A 125 A breaker lies on its side in a plug-in drawer, its back against a plate that this brief asks for. Heights run from the drawer's floor, widths from the breaker's upright centre line.

- Breaker: 130 wide, 76 high, centre 60.5 up. Two M5 screws enter from the front, at 45 left, 48 up and at 45 right, 73 up.
- Floor: one 4.5 hole on the centre line, 14 behind the breaker's back, for a 4.2 tapping screw from below.
- A cross tie lies in front of the plate's top, with a 3.3 pilot hole on the centre line, 154.5 up. The drawer's edge is 168.5 up.
- Live links pass 82 to each side. Keep 9 clear.
- An alarm lead, 8 across, needs a tying point 50 right, 130.5 up.
- Plugging in pushes the breaker forward with 275 N.
- Make 4,000 a year, for dry indoor use.

The breaker's screws come from the front, so the plate carries the threads itself and needs no loose nuts behind it. In 2 mm sheet alone an M5 has 2.5 turns. Collars drawn 1.9 out of the back raise that to 3.9/0.8 = 4.9 turns. A turret punch draws them in the same program as the holes, and a brake folds the foot.

The plate is 125 wide, 2.5 inside each end of the breaker, which leaves 19.5 to the links. It stands 164.5 high, 4 below the drawer's edge. A 24 mm foot turns rearward, away from the breaker, with a 3.3 pilot hole for the floor's screw. Two 4 mm holes, 10 apart, take the lead's tie.

The forward push presses the top against the tie, not on its screw. The tie takes 275 x 60.5/154.5 = 108 N. At the upper breaker screw that bends the plate with 108 x 81.5/(120 x 2²/6) = 110 MPa.

CAD program (FreeCAD, mm):

```python
"""Small mounting plate.

x runs to the right, y to the rear and z up. The breaker's centre line is at x = 280,
its back at y = 220, and the drawer's floor at z = 11.5.
"""

import math
import FreeCAD as App
import Part
from FreeCAD import Vector

SHEET, PLATE = 1.5, 2
SMALL_CLEAR, SMALL_PILOT = 4.5, 3.3  # for a tapping screw 4.2
SHAFT_X = 227
DRAWER_MODULE = 200
TRAY_Z, TRAY_HEADROOM = 10, 20
FLOOR_Z = TRAY_Z + SHEET
TIE_SCREW_DROP = 14
FOOT = 24
FOOT_SCREW = 14
PLATE_INSET = 2.5
PLATE_DROP = 4
BREAKER_X, BREAKER_FACE = 280, 150
BREAKER_THREAD = 5
COLLAR = 1.9
PINION_AT = (SHAFT_X - BREAKER_X, 26)
TIE_HOLE, TIE_BRIDGE = 4, 10
ALARM_TIE_INSET, ALARM_TIE_RISE = 15, 32

high = DRAWER_MODULE
shaft_z = 98
case = (130, 76, 70)  # breaker: long, wide, deep
fixings = ((-45, -12.5), (45, 12.5))
plug_z = shaft_z - PINION_AT[1]
top = high - TRAY_HEADROOM
plate_y = BREAKER_FACE + case[2]
alarm_tie = (BREAKER_X + case[0] / 2 - ALARM_TIE_INSET, plug_z + case[1] / 2 + ALARM_TIE_RISE)


def folded(x, front, high_z, low_z, foot, thick):
    """The section of a bent sheet."""
    back, end = front + thick, front + foot
    inner, outer = thick, 2 * thick
    y, z = front + outer, low_z + outer  # middle of the bend

    def on_bend(radius):
        across = radius * math.sqrt(0.5)
        return Vector(x, y - across, z - across)

    foot_low, foot_high = Vector(x, y, low_z), Vector(x, y, low_z + thick)
    end_low, end_high = Vector(x, end, low_z), Vector(x, end, low_z + thick)
    back_low, back_high = Vector(x, back, z), Vector(x, back, high_z)
    front_low, front_high = Vector(x, front, z), Vector(x, front, high_z)
    curves = [
        Part.LineSegment(foot_low, end_low),
        Part.LineSegment(end_low, end_high),
        Part.LineSegment(end_high, foot_high),
        Part.Arc(foot_high, on_bend(inner), back_low),
        Part.LineSegment(back_low, back_high),
        Part.LineSegment(back_high, front_high),
        Part.LineSegment(front_high, front_low),
        Part.Arc(front_low, on_bend(outer), foot_low),
    ]
    return Part.Face(Part.Wire([curve.toShape() for curve in curves]))


def cylinder_y(spot, diameter, start, end):
    """A cylinder along y, at x and z."""
    return Part.makeCylinder(diameter / 2, end - start, Vector(spot[0], start, spot[1]), Vector(0, 1, 0))


def mounting_plate():
    """Drawn collars carry the threads for the breaker."""
    half = case[0] / 2 - PLATE_INSET
    spots = [(BREAKER_X + x, plug_z + z) for x, z in fixings]
    front, back = plate_y, plate_y + PLATE

    section = folded(BREAKER_X - half, front, top - PLATE_DROP, FLOOR_Z, FOOT, PLATE)
    plate = section.extrude(Vector(2 * half, 0, 0))
    collars = [cylinder_y(spot, BREAKER_THREAD + PLATE, back, back + COLLAR) for spot in spots]
    plate = plate.multiFuse(collars).removeSplitter()

    holes = [cylinder_y(spot, BREAKER_THREAD, front, back + COLLAR) for spot in spots]
    holes.append(cylinder_y((BREAKER_X, top - TIE_SCREW_DROP), SMALL_CLEAR, front, back))
    for rise in (-TIE_BRIDGE / 2, TIE_BRIDGE / 2):
        holes.append(cylinder_y((alarm_tie[0], alarm_tie[1] + rise), TIE_HOLE, front, back))
    holes.append(Part.makeCylinder(SMALL_PILOT / 2, PLATE, Vector(BREAKER_X, plate_y + FOOT_SCREW, FLOOR_Z)))
    return plate.cut(holes)


result = mounting_plate()
Part.show(result)
```
